Under each tipping key of a wall switch, something must return the key to the middle, take up its pivot's play and pass its stroke to two tactile switches that travel only 0.15 mm at 1.5 N, from -20 to 40 °C and for 50,000 presses an end. Measured from the board and from the key's centre, the switches are 3 × 2.5 mm with stem tops at 1.6 mm, 14 mm either way; the key's 2.9 mm posts rest at 2.95 mm and sink up to 0.73 mm. A carrier leaves a space 1.2 mm high and 37.4 mm long with 7.2 mm openings over the switches and bosses whose sides come within 4.4 mm of their centres, while a foot of 1.6 × 8 mm, a 2 mm pin and a solder joint occupy the middle out to 10 mm along the key and 1.9 mm to either side; two go into each of 100,000 products a year.

A rigid link would crush the switch, since the post moves 0.73 mm and the stem only 0.15 mm. So each post gets a soft dome. Silicone of 60 Shore A keeps its spring in the cold, and compression moulding makes both domes and their base in one piece.

Each dome is 3.25 mm high when free, so the post squeezes it by 0.3 mm; the pair then centres the key. Inside hangs a cushion 3 mm across and 1.2 mm thick. At rest its underside is at 2.95 - 1.2 = 1.75 mm, 0.15 mm clear of the stem, so the switch carries no preload. After the click the cushion absorbs the remaining 0.43 mm.

The conical web is about 0.5 mm thick. The base is 1 mm thick and 8.4 mm wide, with a slot of 20.6 × 5 mm round the foot and pins. A groove in the underside lets the domes' air out.

The part in CadQuery (millimetres):

```python
"""Spring strip. Two domes of 60 Shore A silicone, at their free height. Their webs centre and return a rocker;
their cushions press the switches and take up the rest of the stroke"""

import cadquery as cq

PLAY = 0.2
SWITCH_H = 1.6
SWITCH_Y, REST_GAP = 14, 0.15
STRIP_W, STRIP_T, RELIEF_W, RELIEF_L, VENT_W, VENT_H = 8.4, 1, 5, 20.6, 1, 0.4
DOME_BORE, DOME_D, DOME_RING, WEB_ROOT = 5.4, 6.9, 1.3, 0.75
CUSHION_D, CUSHION_T, PRELOAD = 3, 1.2, 0.3
POST_TIP = SWITCH_H + REST_GAP + CUSHION_T
DOME_H = POST_TIP + PRELOAD

bore, rim, neck, under = DOME_BORE / 2, DOME_D / 2, CUSHION_D / 2, DOME_H - CUSHION_T
dome = (
    cq.Workplane("XZ")
    .polyline([(bore, STRIP_T), (rim, STRIP_T), (rim, DOME_RING), (neck, DOME_H), (0, DOME_H), (0, under),
               (neck - PLAY, under), (neck, DOME_H - WEB_ROOT), (bore, DOME_RING)])
    .close()
    .revolve(360, (0, 0, 0), (0, 1, 0))
)

# clears the carrier's foot, the 2 mm pin and the solder joint
relief = cq.Workplane("XY").slot2D(RELIEF_L, RELIEF_W, 90).extrude(STRIP_T)
bores = cq.Workplane("XY").pushPoints([(0, -SWITCH_Y), (0, SWITCH_Y)]).circle(bore).extrude(STRIP_T)
strip = (
    cq.Workplane("XY")
    .slot2D(2 * SWITCH_Y + STRIP_W, STRIP_W, 90)
    .extrude(STRIP_T)
    .cut(relief)
    .cut(bores)
    .union(dome.translate((0, -SWITCH_Y, 0)))
    .union(dome.translate((0, SWITCH_Y, 0)))
)
# Groove that lets the air out of the domes
strip = strip.cut(cq.Workplane("XY").box(VENT_W, 2 * SWITCH_Y, 2 * VENT_H))

result = strip
```
